In the turret of a robot arm, a motor beside the main axis turns the hollow input shaft of a reducer, and this gear sits on that shaft. The motor's pinion has 19 teeth of module 2 and 20°, stands at 84 mm centres true to 0.02 mm, and gives 14.4 N m at peak and 3,030 rpm. The shaft is 59.98 mm across. Its flange, 88 mm across, has six M5 threads on a 78 mm circle. Measured from that flange, a ball bearing's inner ring, 60 mm inside and 66 mm outside, begins at 22 mm, and so does a fixed housing boss 98 mm across. The gear runs in grease and should have about 0.2 mm of backlash with its pinion. Yearly need: 1,000.

Centres of 84 mm at module 2 make 84 teeth in all, so this gear has 65. The peak tooth force is 14.4 / 0.019 = 760 N. Over an 18 mm face that bends the teeth with about 50 MPa, which is low; wear decides, so the gear is 16MnCr5, hobbed and case hardened, with the 60 mm bore and the seat ground afterwards.

The teeth are cut 0.1 mm thin, half of the pair's backlash. The pair then bears 0.27 mm of radial error, which leaves room for distortion in the quench.

Six M5 screws clamp the gear to the flange. The gear's face is only 4 mm from the housing boss and a screw head is 5 mm high, so the heads are sunk 6 mm. A 65 mm hub runs on to 21.5 mm: it stays within the bearing's inner ring and stops 0.5 mm short of it.

CAD program (build123d, mm):

```python
"""Centre gear."""

import math
from typing import NamedTuple
from build123d import *

LEAD_IN, SEAL_LEAD_IN = 0.5, (0.8, 2.2)  # of a bore; wide and deep, for 20 degrees, where an O-ring goes in
END_PLAY = 0.5
PITCH = {3: 0.5, 4: 0.7, 5: 0.8, 6: 1, 8: 1.25, 10: 1.5, 12: 1.75, 16: 2}
CLEAR = {3: 3.4, 4: 4.5, 5: 5.5, 6: 6.6, 8: 9, 10: 11, 12: 13.5, 16: 18}
DRILL_RUN_ON = 2.5  # pitches of plain hole under a blind thread
UP = (Align.CENTER, Align.CENTER, Align.MIN)


class Holes(NamedTuple):
    """Like holes in one face, whose z points out of the metal."""
    face: Location
    points: list
    d: float
    depth: float
    kind: str = "clear"  # clear, blind, reamed, jig reamed, tapped or tapped through
    counterbore: tuple = ()  # across, deep
    pitch: float = 0  # of a fine thread


class Seat(NamedTuple):
    """A stepped bore: diameter and depth of each step, widest first."""
    face: Location
    steps: list
    at: tuple = (0, 0)
    sealed: tuple = ()  # the steps that an O-ring enters


def ring(circle, count, start=0):
    return polar(circle / 2, *(start + 360 * k / count for k in range(count)))


def polar(radius, *angles):
    return [(radius * math.cos(math.radians(a)), radius * math.sin(math.radians(a))) for a in angles]


def facing(origin, normal, x_dir=(1, 0, 0)):
    return Plane(origin, x_dir, normal).location


def top(z):
    return facing((0, 0, z), (0, 0, 1))


def under(z):
    return facing((0, 0, z), (0, 0, -1))


GEAR_MODULE = 2
GEAR_TEETH = 65
BACKLASH = 0.1  # off each gear: the pair bears 0.27 of radial error, of which the quench takes 0.13 at most and the two seats 0.02
GEAR_Z = 238
GEAR_WIDTH = 18
GEAR_BORE = 60
GEAR_HUB = 65
GEAR_BEARING_Z = 260
GEAR_LENGTH = GEAR_BEARING_Z - GEAR_Z - END_PLAY
GEAR_HOLES = Holes(top(GEAR_WIDTH), ring(78, 6), CLEAR[5], GEAR_WIDTH, counterbore=(10, 6))


def outline(points):
    """A closed sketch through the points; a third number rounds that corner."""
    with BuildSketch(mode=Mode.PRIVATE) as sketch:
        Polygon(*[p[:2] for p in points], align=None)
        for x, y, *radius in points:
            if radius:
                fillet(sketch.vertices().sort_by_distance((x, y, 0))[0], radius[0])
    face = sketch.face()
    return face if face.normal_at().Z > 0 else -face


def turned(profile, place=Location()):
    """The body that a profile of radius and height sweeps about the z of a place."""
    with BuildPart(mode=Mode.PRIVATE) as body:
        revolve(Plane.XZ * outline(profile), Axis.Z)
    return place * body.part


def spots(holes, lift=0):
    return [holes.face * Pos(x, y, lift) for x, y in holes.points]


def drilled_size(holes):
    """Diameter and full depth of the drill that opens the holes."""
    if holes.kind.startswith("tapped"):
        pitch = holes.pitch or PITCH[holes.d]
        return round(holes.d - pitch + 0.01, 1), holes.depth + DRILL_RUN_ON * pitch * (holes.kind == "tapped")
    return holes.d - 0.2 * holes.kind.endswith("reamed"), holes.depth + (holes.kind == "reamed")


def point_length(holes):
    """Of the cone under a blind hole: the jig's drills have 118 degrees, the mill's 140."""
    return drilled_size(holes)[0] / 2 / math.tan(math.radians(59 if holes.kind == "jig reamed" else 70))


def drill(*groups):
    """Takes the holes out of the piece being built."""
    for holes in groups:
        r, (core, deep) = holes.d / 2, drilled_size(holes)
        wide, sunk = holes.counterbore or (0, 0)
        profile = [(0, 0), *([(wide / 2, 0), (wide / 2, -sunk)] if wide else []), (r, -sunk), (r, -holes.depth)]
        if core < holes.d and holes.kind != "tapped through":
            profile += [(core / 2, -z) for z in sorted({holes.depth, deep})]
        point = point_length(holes) * (holes.kind in ("blind", "reamed", "jig reamed", "tapped"))
        tool = turned([*profile, (0, -deep - point)])
        add([at * tool for at in spots(holes)], mode=Mode.SUBTRACT)


def bore(*seats):
    """Takes the seats out of the piece being built, each step with its lead-in."""
    for seat in seats:
        profile, z = [(0, 0)], 0
        for k, (d, depth) in enumerate(seat.steps):
            wide, deep = SEAL_LEAD_IN if k in seat.sealed else (LEAD_IN, LEAD_IN)
            profile += [(d / 2 + wide, -z), (d / 2, -z - deep), (d / 2, -depth)]
            z = depth
        add(turned([*profile, (0, -z)], seat.face * Pos(*seat.at)), mode=Mode.SUBTRACT)


def gear_outline(teeth):
    """Involute spur teeth of 20 degrees, the first one on x."""
    pitch = GEAR_MODULE * teeth / 2
    base, root, tip = pitch * math.cos(math.radians(20)), pitch - 1.25 * GEAR_MODULE, pitch + GEAR_MODULE
    involute = lambda r: math.tan(math.acos(base / r)) - math.acos(base / r)
    half = lambda r: math.degrees((math.pi * GEAR_MODULE / 2 - BACKLASH) / (2 * pitch) + involute(pitch) - involute(max(r, base)))
    radii = [max(base, root) + (tip - max(base, root)) * k / 4 for k in range(5)]
    with BuildSketch(mode=Mode.PRIVATE) as sketch:
        with BuildLine():
            for k in range(teeth):
                middle = 360 * k / teeth
                flanks = [[polar(r, middle + side * half(r))[0] for r in radii] for side in (-1, 1)]
                for side, flank in zip((-1, 1), flanks):
                    Spline(*flank)
                    if root < base:
                        Line(polar(root, middle + side * half(root))[0], flank[0])
                ThreePointArc(flanks[0][-1], *polar(tip, middle), flanks[1][-1])
                ThreePointArc(*polar(root, middle + half(root), middle + 180 / teeth, middle + 360 / teeth - half(root)))
        make_face()
    return sketch.sketch


with BuildPart() as gear:
    extrude(gear_outline(GEAR_TEETH), GEAR_WIDTH, dir=(0, 0, 1))
    Cylinder(GEAR_HUB / 2, GEAR_LENGTH, align=UP)
    bore(Seat(under(0), [(GEAR_BORE, GEAR_LENGTH)]))
    drill(GEAR_HOLES)

result = gear.part
```
